A gravity roller conveyor section, 1,000 mm long, needs a side member that carries the roller axles and rests on a stand at each end. The same part is to serve left and right. Heights are from the stand's flat seat, lengths from either end.

- Sixteen 8 mm axles, 45 mm up, first at 31.25 mm, pitch 62.5 mm. They need 0.5 mm of play to tilt in, and reach 10 mm past the inner face.
- Two M10 flange bolts, 18 mm up, 125 mm from each end; flange 22.3 mm across.
- M8 clearance holes 15 mm up, 10 and 50 mm from each end. Plates 20 mm high, centred on them, lie flat against either face.
- Rollers fill the inner side. Outward there is 40 mm of room; height 65 mm at most.
- Load: 1,410 N spread along the length, sag 3 mm at most.
- Mass 1 kg at most. Hands touch the ends. Dry rooms.
- 4,000 a year.

Sag over the 1 m span governs. I choose a channel 60 mm high with 20 mm flanges in 2.5 mm aluminium 5052-H32, a bending alloy. Its second moment through an axle hole is about 105,000 mm⁴, so it sags 5 × 1,410 × 1,000³ / (384 × 70,000 × 105,000) = 2.5 mm. A flat strip of that height would sag 5.8 mm. Steel of this section would weigh 1.8 kg, and thinner steel would need a coating; this weighs 0.6 kg.

The flanges point outward, away from the rollers. The lower one rests on the seat and the upper one covers the axle tips.

The blank is laser cut with all 22 holes and folded twice at a 2.5 mm inside radius. That leaves the web flat from 5 mm up, where the 20 mm plates begin. No hole comes nearer than 5.75 mm to a bend, so folding doesn't distort it. Axle holes are 8.5 mm, M10 holes 11 mm and M8 holes 8.4 mm. The pattern is symmetrical end to end, so one part fits both sides. The flange corners are rounded to 2 mm for hands.

The model, in FreeCAD:

```python
"""Side rail. Folded channel along x, with x = 0 at mid-length; the web's inner face is y = 0 and the flanges point to +y."""

import FreeCAD as App
import Part
from FreeCAD import Vector

LENGTH = 1000
ROLLERS = 16
PITCH = LENGTH / ROLLERS  # the pitch runs on across a joint
AXLE_Z = 45
RAIL_H = 60
RAIL_FLANGE = 20
RAIL_T = 2.5
RAIL_BEND_R = 2.5
RAIL_CORNER_R = 2  # on the flanges' ends, where hands meet them
AXLE_HOLE = 8.5  # lets a roller tilt in
TIE_HOLE = 11  # ISO 273 clearance for M10
TIE_INSET = 2 * PITCH  # midway between two rollers
TIE_Z = 18
COUPLING_HOLE = 8.4  # ISO 273 clearance for M8: takes a stand or the plate to the next section
COUPLING_INSET = 50
OPEN_HOLE_INSET = 10  # second coupling hole, left open
COUPLING_Z = 15
ROLLER_XS = [(i - (ROLLERS - 1) / 2) * PITCH for i in range(ROLLERS)]
TIE_XS = [s * (LENGTH / 2 - TIE_INSET) for s in (-1, 1)]
COUPLING_XS = [s * (LENGTH / 2 - COUPLING_INSET) for s in (-1, 1)]
OPEN_HOLE_XS = [s * (LENGTH / 2 - OPEN_HOLE_INSET) for s in (-1, 1)]
RAIL_HOLES = [  # diameter, places along the rail, height
    (AXLE_HOLE, ROLLER_XS, AXLE_Z),
    (TIE_HOLE, TIE_XS, TIE_Z),
    (COUPLING_HOLE, COUPLING_XS + OPEN_HOLE_XS, COUPLING_Z),
]


def bent_box(y, z, width, height, radius):
    """Box along the rail, with its two long edges at the low y side rounded."""
    box = Part.makeBox(LENGTH, width, height, Vector(-LENGTH / 2, y, z))
    bends = [e for e in box.Edges if abs(e.Length - LENGTH) < 0.01 and e.CenterOfMass.y < y + 0.01]
    return box.makeFillet(radius, bends)


outside = bent_box(0, 0, RAIL_FLANGE, RAIL_H, RAIL_BEND_R + RAIL_T)
inside = bent_box(RAIL_T, RAIL_T, 2 * RAIL_FLANGE, RAIL_H - 2 * RAIL_T, RAIL_BEND_R)
rail = outside.cut(inside)

corners = [
    e for e in rail.Edges
    if abs(e.Length - RAIL_T) < 0.01 and e.CenterOfMass.y > RAIL_FLANGE - 0.01
]
rail = rail.makeFillet(RAIL_CORNER_R, corners)

holes = [
    Part.makeCylinder(d / 2, RAIL_T, Vector(x, 0, z), Vector(0, 1, 0))
    for d, xs, z in RAIL_HOLES
    for x in xs
]
result = rail.cut(holes)
Part.show(result)
```
